This plate closes the right end of a laser engraver's sheet-steel case; y runs back from the case's front and z up from the bench. It meets a floor at z 21, front and rear walls with inner faces at y 1 and 499 (tops at z 202 and 162), and a cap whose underside runs from z 234 in front to 267 at y 380 and 259 behind, with 8 mm inner corners. A 1 mm shelf with its top at z 149 runs from y 398 to the rear wall, and a wall rises from its front edge; both are welded to the plate's inner face. A 50 mm glass tube at y 445, z 195 slides through endways, its elbow reaching y 476, z 223, and an 11 mm hose passes at y 419, z 172, a 5 mm lead that carries 11 kV at y 474, z 180, and a 2.4 mm earth wire at y 413, z 205; a box takes M4 screws at y 414 and 471, z 141 and 237, a USB socket at y 120, z 150 has a 12 x 11 mm nose and M3 screws 30 mm apart along y, and an 80 mm fan's air leaves between y 180 and 380; 1,500 are needed a year.

The plate mostly closes and joins, so 1 mm DC01 is enough, laser-cut with every opening in one pass, brushed to take 0.2 to 0.3 mm off the cut edges, and then bent.

Three edges turn inward as 15 mm laps. They lie on the floor and against both walls, where spot welds reach them. The top edge follows the cap's underside, with 8 mm corners to fit its bends.

The tube's opening is 70 x 66 mm, from y 408 to 478 and z 158 to 224. That leaves 2 mm beside the elbow and 1 mm above it, and room for the hose below. The high-voltage lead passes 1.5 mm from the rear edge, so the brushing must not be left out here.

A 1 mm sheet cannot hold an M4 thread, so the box's four holes are 5.4 mm, for clinch nuts. The USB cut-out is 13 x 12 mm, 0.5 mm clear all round.

Air leaves through 24 upright slots, 4 x 30 mm at 8 mm pitch: 24 x 117 = 2,800 mm². They are narrow enough to keep fingers out.

The finished case is powder coated.

The part in build123d (millimetres):

```python
"""Right cheek."""

from math import radians, tan
from build123d import *

X, Y, Z = Vector(1, 0, 0), Vector(0, 1, 0), Vector(0, 0, 1)
CLEAR = {3: 3.4, 4: 4.5}  # clearance holes
CLINCH_HOLE = 5.4
T = 1
WIDTH, DEPTH, FOOT_H = 810, 500, 20
FLOOR = FOOT_H + T
LEDGE_Z = 205
BROW_Z = 235
SLOPE, REAR_SLOPE, RIDGE_Y = 5, 4, 380
CORNER_R = 8
LAP = 15
REAR_WALL_Z = 162
SHELF_Z = 149
VENT_Y, VENT_Z, VENT_PITCH, VENT_COUNT, VENT_SIZE = 280, 75, 8, 24, (30, 4)
BOX_Y = (400, 485)
BOX_Z = (150, 228)
BOX_SCREWS = [(y, z) for y in (BOX_Y[0] + 14, BOX_Y[1] - 14) for z in (BOX_Z[0] - 9, BOX_Z[1] + 9)]
TUBE_OPENING = ((408, 478), (158, 224))
USB_AT = (120, 150)
USB_CUT = (13, 12)
USB_HOLES = 30


def top(y):
    """Height of the case's top at y."""
    return BROW_Z + min(y, RIDGE_Y) * tan(radians(SLOPE)) - max(y - RIDGE_Y, 0) * tan(radians(REAR_SLOPE))


def middle(span):
    return (span[0] + span[1]) / 2


def length(span):
    return span[1] - span[0]


def parallel(line, t):
    """The line that runs t to the left of a line of points."""
    points = [Vector(*p) for p in line]
    sides = [Z.cross(b - a).normalized() for a, b in zip(points, points[1:])]
    sides = [sides[0], *((a + b) / (1 + a.dot(b)) for a, b in zip(sides, sides[1:])), sides[-1]]
    return [((p + side * t).X, (p + side * t).Y) for p, side in zip(points, sides)]


def strip(plane, line, t=T, radii=None):
    """The section of bent sheet. The metal lies left of the line (right of it, if t is negative); radii are inside ones."""
    points = [Vector(*p) for p in line]
    outside = [(b - a).cross(c - b).Z * t > 0 for a, b, c in zip(points, points[1:], points[2:])]
    radii, other = radii or [abs(t)] * len(outside), parallel(line, t)
    with BuildSketch(plane) as section:
        with BuildLine():
            FilletPolyline(*line, radius=[r + abs(t) * out for r, out in zip(radii, outside)])
            FilletPolyline(*other, radius=[r + abs(t) * (not out) for r, out in zip(radii, outside)])
            Line(line[0], other[0])
            Line(line[-1], other[-1])
        make_face()
    return section.sketch


def flange(a, b, out, up, leg, t=T, reliefs=(True, True)):
    """Bends a flange from the sheet. a to b is the outer corner line; the sheet runs toward it along out, the flange leaves along up."""
    a, b = Vector(a), Vector(b)
    along, span = (b - a).normalized(), (b - a).length
    face = Plane(origin=a - up * 0.01, x_dir=along, z_dir=up)
    inward = -face.y_dir.dot(out)
    with BuildSketch(face) as room:
        with Locations((span / 2, 0)):
            Rectangle(span, 4 * t + 0.2)
        with Locations(*[(x, inward * t) for x, cut in zip((-t / 2, span + t / 2), reliefs) if cut] or [(span / 2, 0)]):
            if any(reliefs):
                SlotOverall(4.4 * t, t, rotation=90)
    extrude(room.sketch, amount=t + 0.02, dir=up, mode=Mode.SUBTRACT)
    section = Plane(origin=a, x_dir=out, z_dir=out.cross(up))
    extrude(strip(section, [(-3.5 * t, 0), (0, 0), (0, leg)], t), amount=span, dir=along)


def holes(plane, spots, d, depth=T):
    """Round holes through the sheet that lies on a plane."""
    with Locations(plane), Locations(*spots):
        Hole(d / 2, depth + 0.01)


def windows(plane, spots, size, radius, depth=T):
    """Cut-outs with round corners; slots, if the radius is half the width."""
    with BuildSketch(plane) as cut:
        with Locations(*spots):
            if 2 * radius == min(size):
                SlotOverall(max(size), min(size), rotation=90 * (size[1] > size[0]))
            else:
                RectangleRounded(*size, radius)
    extrude(cut.sketch, amount=depth + 0.01, both=True, mode=Mode.SUBTRACT)


def side(x):
    """The plane at x, in (y, z)."""
    return Plane.YZ.offset(x)


RIM_LINE = [(0, LEDGE_Z - 3), (0, BROW_Z), (RIDGE_Y, top(RIDGE_Y)), (DEPTH, top(DEPTH)), (DEPTH, REAR_WALL_Z)]
USB_SCREWS = [(USB_AT[0] + s * USB_HOLES / 2, USB_AT[1]) for s in (-1, 1)]


def cheek(x, inward):
    """A side plate with three laps that are spot welded to the floor and the front and rear walls."""
    front, rear, under = LEDGE_Z - 7, SHELF_Z - 6, parallel(RIM_LINE, -T)
    with BuildSketch(side(min(x, x + inward * T))) as blank:
        Polygon((4, FLOOR + 3), (4, front + 2), (T, front + 2), *under[1:4], (DEPTH - T, rear + 2), (DEPTH - 4, rear + 2), (DEPTH - 4, FLOOR + 3),
            align=None)
        fillet([v for v in blank.vertices() if v.Y > BROW_Z - 5 and abs(v.X - RIDGE_Y) > 5], CORNER_R)
    extrude(blank.sketch, amount=T, dir=X)
    flange((x, 5, FLOOR), (x, DEPTH - 5, FLOOR), -Z, X * inward, LAP, reliefs=(False, False))
    flange((x, T, FLOOR + 4), (x, T, front), -Y, X * inward, LAP, reliefs=(False, False))
    flange((x, DEPTH - T, FLOOR + 4), (x, DEPTH - T, rear), Y, X * inward, LAP, reliefs=(False, False))


with BuildPart() as right:
    cheek(WIDTH, -1)
    outside = side(WIDTH)
    windows(outside, [(middle(TUBE_OPENING[0]), middle(TUBE_OPENING[1]))], (length(TUBE_OPENING[0]), length(TUBE_OPENING[1])), 3)
    holes(outside, BOX_SCREWS, CLINCH_HOLE)
    windows(outside, [(VENT_Y + VENT_PITCH * (k - (VENT_COUNT - 1) / 2), VENT_Z) for k in range(VENT_COUNT)], VENT_SIZE[::-1], VENT_SIZE[1] / 2)
    windows(outside, [USB_AT], USB_CUT, 1)
    holes(outside, USB_SCREWS, CLEAR[3])

result = right.part
```
